Heated top of a table where sputtering targets are bonded to backing plates with indium. Origin: centre of the underside, z up. Zone centres: x = 0, ±780, ±1560.
- Backing plates to 3800 x 1100, 1000 kg in all; evenly hot, 300 °C at most; flat within 0.5 across.
- Rests on 36 mm caps, ±128 from each zone centre, y = ±400.
- Fixed centre dowel, 39.9 mm, up to z = 25.
- Thirty heater rods, 16 x 1100, 130 apart, 72 kW together, changed from the rear; an M6 screw 22 beside each.
- Per zone, about: M10 studs at (128, 200), (-128, -200), (35, 298); M8 sensors at (±30, 80).
- Indium must drip outside a band's upstand, 1.5 thick, top z = 37, outer face 1992 and 592 from centre. The band ends at 2025 and 625.
- No copper, zinc or paint near indium.
- Lowered in 50 mm slings; the insulation below has its top at z = -8.
- Under 1 t; 20 a year.

Weight and even heat both point to aluminium. The plate's 0.215 m³ weighs about 580 kg in 6061; in steel it would be 1.7 t.

The rods lie inside the metal, which takes their heat all round. Each gives 2400 W through 0.055 m² of surface, or 43 kW/m², and the air gap of 0.1 mm round it costs up to 43,000 x 0.0001 / 0.04 = 108 K at full power, so the rods must stand about 410 °C. Clamped underneath in half-round grooves, they would have half the surface and twice the drop. Their 16.2 bores have 25 of metal above to spread the heat, and run right through, so a stuck rod can be driven out.

The face is 4000 x 1200. The core is 50 thick, the rim 20. Under the rim, a 4 mm lip sheds the indium outside the upstand. The groove behind it is 24 wide because each end moves out 14 at 300 °C; 4.5 of room then remains.

The bores are gun-drilled, the plate roughed, stress-relieved to stay flat when hot, and finished on a portal mill. All holes enter from below or behind, so the face is unbroken. Four shallow ways let the slings be drawn out.

The model, in FreeCAD:

```python
"""Top plate."""

import math
import FreeCAD as App
import Part
from FreeCAD import Vector

LENGTH, WIDTH = 4000, 1200
BEARER_X = 128
TOP_Z, PLATE_T, EDGE_T, PLATE_CHAMFER = 835, 50, 20, 1
PLATE_Z, EDGE_STEP = TOP_Z - PLATE_T, PLATE_T - EDGE_T
CORE_L, CORE_W = LENGTH - 110, WIDTH - 90
LIP_W, LABYRINTH_W, LABYRINTH_DEPTH, LABYRINTH_R = 4, 24, 10, 5  # drip lip, and the groove for the band's upstand
ZONES, ZONE_PITCH = 5, 780
ZONE_X = [(i - (ZONES - 1) / 2) * ZONE_PITCH for i in range(ZONES)]
SLING_X = [x + ZONE_PITCH / 2 for x in ZONE_X[:-1]]  # webbing slings lift the platen, in ways between the zones
SLING_W = 55
SLING_DEPTH = 4
GROWTH = 0.007  # of the plate from cold to 300 C: 14 at each end
ZONE_ELEMENTS, ELEMENT_DEPTH, ELEMENT_BORE = 6, 33, 16.2
ELEMENT_PITCH, ELEMENT_Z = ZONE_PITCH / ZONE_ELEMENTS, TOP_Z - ELEMENT_DEPTH
FLANGE_SCREW_X = 22
PLATE_THREAD, HOLD_THREAD, SENSOR_THREAD = (6, 14, 18), (10, 20, 25), (8, 14, 18)
HOLD_Y = 200
DOWEL_D = 40
DOWEL_SEAT = 30
DOWEL_MOUTH = 3
SENSORS, SENSOR_WELL, SENSOR_DEPTH = [(-30, 80), (30, 80)], 5, 28  # control and limit
EARTH_POST_AT = (35, 298)
PITCH = {4: 0.7, 5: 0.8, 6: 1, 8: 1.25, 10: 1.5, 12: 1.75, 16: 2, 24: 3}
SIDES = (-1, 1)
XY = App.Placement()
XZ = App.Placement(Vector(0, 0, 0), App.Rotation(Vector(1, 0, 0), 90))  # normal -y


def slab(w, h, z0, z1, x=0, r=0):
    """Rectangular pad or pocket between two levels."""
    box = Part.makeBox(w, h, z1 - z0, Vector(x - w / 2, -h / 2, z0))
    if r:
        box = box.makeFillet(r, [e for e in box.Edges if e.BoundBox.ZLength > (z1 - z0) / 2])
    return box


def holes(part, d, z0, z1, at=((0, 0),), plane=XY):
    """Round holes between two levels of a plane."""
    return part.cut([Part.makeCylinder(d / 2, z1 - z0, Vector(x, y, z0)).transformed(plane.toMatrix()) for x, y in at])


def tap_drill(d):
    return math.ceil(round(10 * (d - PITCH[d]), 2)) / 10


def blind_threads(part, thread, level, at=((0, 0),), plane=XY):
    """Tapped blind holes from a level of the plane, along its normal."""
    d, tapped, drilled = thread
    part = holes(part, d, level, level + tapped, at, plane)
    return holes(part, tap_drill(d), level, level + drilled, at, plane)


def grid(dx, dy, nx, ny, x=0, y=0):
    return [(x + (i - (nx - 1) / 2) * dx, y + (j - (ny - 1) / 2) * dy) for i in range(nx) for j in range(ny)]


def each_zone(places):
    return [(zone + x, y) for zone in ZONE_X for x, y in places]


EARTH_POSTS = [EARTH_POST_AT]
HOLD_SLOTS = [(s * BEARER_X, s * HOLD_Y) for s in SIDES]
HOLD_DOWNS = [tuple(round(v * (1 - GROWTH / 2)) for v in at) for at in each_zone(HOLD_SLOTS)]  # each stud passes the middle of its slot in the frame below at half heat
PLATE_THREADS = [(HOLD_THREAD, HOLD_DOWNS + each_zone(EARTH_POSTS)), (SENSOR_THREAD, each_zone(SENSORS))]
ELEMENTS = grid(ELEMENT_PITCH, 0, ZONE_ELEMENTS, 1, y=ELEMENT_Z - PLATE_Z)
ELEMENT_BORES, FLANGE_FIXINGS = each_zone(ELEMENTS), each_zone([(x - math.copysign(FLANGE_SCREW_X, x), z) for x, z in ELEMENTS])

p = slab(LENGTH, WIDTH, EDGE_STEP, PLATE_T)
p = p.makeChamfer(PLATE_CHAMFER, [e for e in p.Edges if e.CenterOfMass.z > PLATE_T - 0.1])
groove_top = EDGE_STEP + LABYRINTH_DEPTH
labyrinth = slab(LENGTH - 2 * LIP_W, WIDTH - 2 * LIP_W, EDGE_STEP, groove_top, r=LABYRINTH_R)
labyrinth = labyrinth.cut(slab(LENGTH - 2 * (LIP_W + LABYRINTH_W), WIDTH - 2 * (LIP_W + LABYRINTH_W), EDGE_STEP, groove_top))
p = p.cut(labyrinth)
p = p.fuse(slab(CORE_L, CORE_W, 0, EDGE_STEP)).removeSplitter()
p = p.cut([slab(SLING_W, CORE_W, 0, SLING_DEPTH, x) for x in SLING_X])
p = holes(p, DOWEL_D, 0, DOWEL_SEAT)
p = p.cut(Part.makeCone(DOWEL_D / 2 + DOWEL_MOUTH, DOWEL_D / 2, DOWEL_MOUTH))
for thread, places in PLATE_THREADS:
    p = blind_threads(p, thread, 0, places)
p = holes(p, SENSOR_WELL, 0, SENSOR_DEPTH, each_zone(SENSORS))
p = holes(p, ELEMENT_BORE, -CORE_W / 2, CORE_W / 2, ELEMENT_BORES, XZ)  # right through, so that a stuck element can be driven out
p = blind_threads(p, PLATE_THREAD, -CORE_W / 2, FLANGE_FIXINGS, XZ)

result = p
Part.show(result)
```
